Six parallel conductors form one phase of a motor winding; design the one that starts innermost. Datum: the core's front face and axis.

It makes 7.5 turns on each of four teeth, at 0°, 30°, 180° and 210°, with poles N, S, S, N. Over their insulation the teeth are 5.4 mm wide and 30.5 mm long. The turns must stay between radii 15.7 and 24.35 mm, in a coil three conductors deep and two abreast, 1.6 mm thick in all.

In front, a fixed shoulder of 25 mm diameter stands in the middle, and a plate lies 9.5 mm ahead. Behind, a turning web lies 39 mm back from the datum. Both tails go forward to 7.5 mm, where the leads begin, and run on uncut as part of them: they are left 200 mm long, and trimmed at the plugs.

The six share 17 A lasting and 45 A for 5 s. No joints inside. 15,000 a year.

Three layers in 1.6 mm allow 0.53 mm each, so this is 0.5 mm copper wire with 0.015 mm of enamel. Its share of 17 A is 2.8 A, or 14 A/mm², which needs moving air.

It is wound in one length through all four teeth. On the first and last tooth it lies in the inner layer, on the middle two in the outer. Inner turns are shorter than outer ones, so changing places evens out the lengths of the six wires, and with them the currents.

From tooth to neighbouring tooth it crosses behind the core, 35.1 mm back from the datum and so 3.6 mm clear of the web. To reach the opposite pair it runs in front, round the shoulder at a radius of 13.9 mm, and climbs about 4 mm on the way, so that it can pass over the next phase's wires. Where it lies in the inner layer, its first and last runs stand slightly apart, to pass the heads of the layers above.

CAD program (CadQuery, mm):

```python
"""First coil strand."""

import math
import cadquery as cq

WINDOW_Z = -8
TEETH = 12
TOOTH_W = 5
SHEET_T, SHEETS = 0.35, 86
CORE_Z, CORE_L = -15.5, SHEETS * SHEET_T
EPOXY_T = 0.2
STRAND_D, ENAMEL_T = 0.5, 0.015  # enamelled to IEC 60317-13, grade 1, 200 C
STRAND_PITCH = STRAND_D + 2 * ENAMEL_T
TURNS, ABREAST, LAYERS = 7.5, 2, 3
PHASE_TEETH = (0, 1, 6, 7)
COIL_ROOT_R, TAIL_GAP = 16.05, 0.04
BRIDGE_H, BRIDGE_R, BRIDGE_PITCH = 4.8, 1.2, 0.7  # from tooth to tooth, over the rear heads
LINK_LANE_R, LINK_H, LINK_RISE, LINK_R, LINK_PITCH = 14.2, 1.4, 4, 0.7, 0.6  # from pair to pair, round the shoulder


def polar(r, angle, z=0):
    return cq.Vector(r * math.cos(math.radians(angle)), r * math.sin(math.radians(angle)), z)


def coil_runs(tooth, hand, layer, place):
    """Where a strand passes through the slots beside that tooth, from root to shoe; hand is the side of its first run."""
    across = TOOTH_W / 2 + EPOXY_T + (layer + 0.5) * STRAND_PITCH
    along = [COIL_ROOT_R + (k + place) * STRAND_PITCH for k in range(round(2 * TURNS))]
    # The first and last run stand a little apart, so that they pass the heads of the layers above
    apart = (LAYERS - 1 - layer) * TAIL_GAP
    along = [along[0] - apart, *along[1:-1], along[-1] + apart]
    angle = 360 / TEETH * tooth
    return [polar(x, angle) + polar(hand * across * (-1) ** k, angle + 90) for k, x in enumerate(along)]


def phase_coils(layer, place):
    """A strand's runs on its four teeth, as it is wound. It goes out along one tooth and back along the next, inner and outer layer changing places."""
    first, second, third, fourth = PHASE_TEETH
    other = LAYERS - 1 - layer
    return [coil_runs(first, -1, layer, place), coil_runs(second, -1, other, place)[::-1],
            coil_runs(third, 1, other, place), coil_runs(fourth, 1, layer, place)[::-1]]


def corner(before, point, after, radius):
    """Start and end of the bend that rounds a corner."""
    back, on = (before - point).normalized(), (after - point).normalized()
    reach = radius / math.tan(back.getAngle(on) / 2)
    return point + back * reach, point + on * reach


def heads(runs, faces):
    """The half turns from run to run, over each of the two faces in turn."""
    return [(run + faces[k % 2], following + faces[k % 2]) for k, (run, following) in enumerate(zip(runs, runs[1:]))]


def bridge(leaves, enters, layer, place):
    """The two bends that take a strand over the rear heads to the next tooth."""
    lift = cq.Vector(0, 0, -CORE_L - EPOXY_T - BRIDGE_H - (layer + place / ABREAST) * BRIDGE_PITCH)
    radius = BRIDGE_R + layer * STRAND_PITCH
    return [corner(leaves, leaves + lift, enters + lift, radius), corner(leaves + lift, enters + lift, enters, radius)]


def link_corners(layer, place):
    """A strand's way to the opposite pair of teeth, and its radius round the shoulder. It climbs, and so passes over the next phase's link."""
    coils = phase_coils(layer, place)
    leaves, enters = coils[1][-1], coils[2][0]
    lane_r = LINK_LANE_R + (place - (ABREAST - 1) / 2) * LINK_PITCH
    middle = 360 / TEETH * sum(PHASE_TEETH) / len(PHASE_TEETH)
    wrap = leaves.getAngle(polar(1, middle)) - math.acos(lane_r / leaves.Length)
    height = EPOXY_T + LINK_H + LINK_RISE / 2 + ((LAYERS - 1) / 2 - layer) * LINK_PITCH
    climb = polar(LINK_RISE / 2 / COIL_ROOT_R, middle + 90)
    corners = (leaves, polar(lane_r / math.cos(wrap), middle), enters)
    return [p + cq.Vector(0, 0, height + p.dot(climb)) for p in corners], lane_r


def link(layer, place):
    """The three bends of that way."""
    (low, apex, high), lane_r = link_corners(layer, place)
    radius, down = LINK_R + (LAYERS - 1 - layer) * STRAND_PITCH, cq.Vector(0, 0, -CORE_L)
    return [corner(low + down, low, apex, radius), corner(low, apex, high, lane_r), corner(apex, high, high + down, radius)]


def strand_path(layer, place):
    """A strand of one phase: where it starts, the two ends of each bend, and where it ends."""
    a, b, c, d = phase_coils(layer, place)
    front, rear = cq.Vector(0, 0, EPOXY_T), cq.Vector(0, 0, -CORE_L - EPOXY_T)
    tail = cq.Vector(0, 0, WINDOW_Z - CORE_Z)
    bends = [*heads(a, (rear, front)), *bridge(a[-1], b[0], layer, place), *heads(b, (front, rear)), *link(layer, place),
             *heads(c, (rear, front)), *bridge(c[-1], d[0], layer, place), *heads(d, (front, rear))]
    return a[0] + tail, bends, d[-1] + tail


layer = 0
place = 0

# The round wire is drawn twelve-sided and lies in order; its tails are drawn only to where the leads begin, but the wire runs on uncut to the plugs
start, bends, end = strand_path(layer, place)
edges = []
reached = start
for bend_start, bend_end in bends:
    edges.append(cq.Edge.makeLine(reached, bend_start))
    edges.append(cq.Edge.makeTangentArc(bend_start, (bend_start - reached).normalized(), bend_end))
    reached = bend_end
edges.append(cq.Edge.makeLine(reached, end))
path = cq.Wire.assembleEdges(edges)

result = (
    cq.Workplane("XY", origin=start.toTuple())
    .transformed(rotate=(0, 0, 15))
    .polygon(12, STRAND_D + 2 * ENAMEL_T, circumscribed=True)
    .sweep(path, transition="transformed")
)
```
